- Holds four terminal pins on a 6 mm stepper, where hair-thin coil wire meets a flexible circuit.
- Datums: the motor's axis for heights, and the middle plane between its two coils for lengths, rearward positive.
- Stands on steel ears whose flat tops are 2.55 mm from the axis. Two tabs, together 1.1 mm wide and 0.5 thick, rise on the middle plane to 3.5 mm. It is glued to them.
- Coils under it: 5.2 mm across. Nothing of the can rises above the ears' tops.
- Pins: 0.4 mm square, at -0.50 and +1.80 mm, 1.05 to either side. They run from 2.9 to 4.55 mm height, with a foot 0.7 long and 0.35 high pointing to the block's middle.
- Two turns of 0.045 mm wire go round each pin under the circuit, whose underside lies at 3.85 mm. The wire comes up over the block's ends.
- The pins are dipped in solder at 380 °C; the coils can reach 150 °C.
- Yearly number: 2,000,000.

Solder heat on the pins and 150 °C coils call for PPS-GF40. It is moulded over the pins, so their feet are locked in and nothing has to be pressed into thin walls.

The block is 3.3 x 3.2 mm and its top lies 3.55 mm from the axis. Underneath, an arch of 2.75 mm radius clears the coils by 0.15 and leaves two feet on the steel ears. The slot for the tabs is 1.14 x 0.54 mm, which gives 0.02 mm of glue all round.

The circuit rests on a rib 0.8 mm wide that rises to 3.85 mm. It leaves 0.30 mm of height beside it for the wire's wraps. The rib sits 0.2 mm behind the block's middle; centred, it would run into the slot.

The top edges at both ends are rounded to 0.1 mm, because the coil wire bends over them.

The model, in FreeCAD:

```python
"""Terminal block. Drawn in its place on the stator: y is the height from the motor's axis, and z runs rearward from the can's front face, so that the middle plane between the coils lies at z = 2.55. The pins' feet point toward its middle."""

import FreeCAD as App
import Part
from FreeCAD import Vector

CUP_L = 2.55
IRON_T = 0.25  # thickness of each tab
CAN_L = 2 * CUP_L
EAR_Y = 2.55
TAB_W = 1.1
BLOCK_W, BLOCK_L, BLOCK_Y1, BLOCK_ARCH_R, BLOCK_EDGE_R = 3.3, 3.2, 3.55, 2.75, 0.1
SEAT_L, SEAT_SHIFT = 0.8, 0.2
GLUE_GAP = 0.02
PIN_W = 0.4
PIN_FOOT_W, PIN_FOOT_H = 0.7, 0.35
PIN_Y0, PIN_Y1 = 2.9, 4.55
PINS_Z, PIN_PITCH_X, PIN_PITCH_Z = 3.2, 2.1, 2.3
FLEX_Y = 3.85
PIN_OUTLINE = [(PIN_W / 2, PIN_Y0), (PIN_W / 2, PIN_Y1), (-PIN_W / 2, PIN_Y1), (-PIN_W / 2, PIN_Y0 + PIN_FOOT_H),
               (PIN_W / 2 - PIN_FOOT_W, PIN_Y0 + PIN_FOOT_H), (PIN_W / 2 - PIN_FOOT_W, PIN_Y0)]


def make_terminal_pin():
    points = [Vector(x, y, -PIN_W / 2) for x, y in PIN_OUTLINE]
    return Part.Face(Part.makePolygon(points + points[:1])).extrude(Vector(0, 0, PIN_W))


PIN_PLACES = [App.Placement(Vector(x * PIN_PITCH_X / 2, 0, PINS_Z + z * PIN_PITCH_Z / 2), App.Rotation(Vector(0, 1, 0), -90 * z))
              for z in (-1, 1) for x in (1, -1)]

pin = make_terminal_pin()
block = Part.makeBox(BLOCK_W, BLOCK_Y1 - EAR_Y, BLOCK_L, Vector(-BLOCK_W / 2, EAR_Y, PINS_Z - BLOCK_L / 2))
top_edges = [e for e in block.Edges if e.CenterOfMass.y > BLOCK_Y1 - 0.001 and e.BoundBox.XLength > BLOCK_W / 2]
block = block.makeFillet(BLOCK_EDGE_R, top_edges)  # the coils' ends pass over these
block = block.cut(Part.makeCylinder(BLOCK_ARCH_R, CAN_L))

# rib, with room beside it for the wire's wraps
rib = Part.makeBox(BLOCK_W, FLEX_Y - BLOCK_Y1, SEAT_L, Vector(-BLOCK_W / 2, BLOCK_Y1, PINS_Z + SEAT_SHIFT - SEAT_L / 2))
block = block.fuse(rib).removeSplitter()

# slot for the tabs
slot_w, slot_l = TAB_W + 2 * GLUE_GAP, 2 * IRON_T + 2 * GLUE_GAP
block = block.cut(Part.makeBox(slot_w, FLEX_Y, slot_l, Vector(-slot_w / 2, 0, CUP_L - slot_l / 2)))

for place in PIN_PLACES:
    block = block.cut(pin.transformed(place.toMatrix()))

result = block
Part.show(result)
```
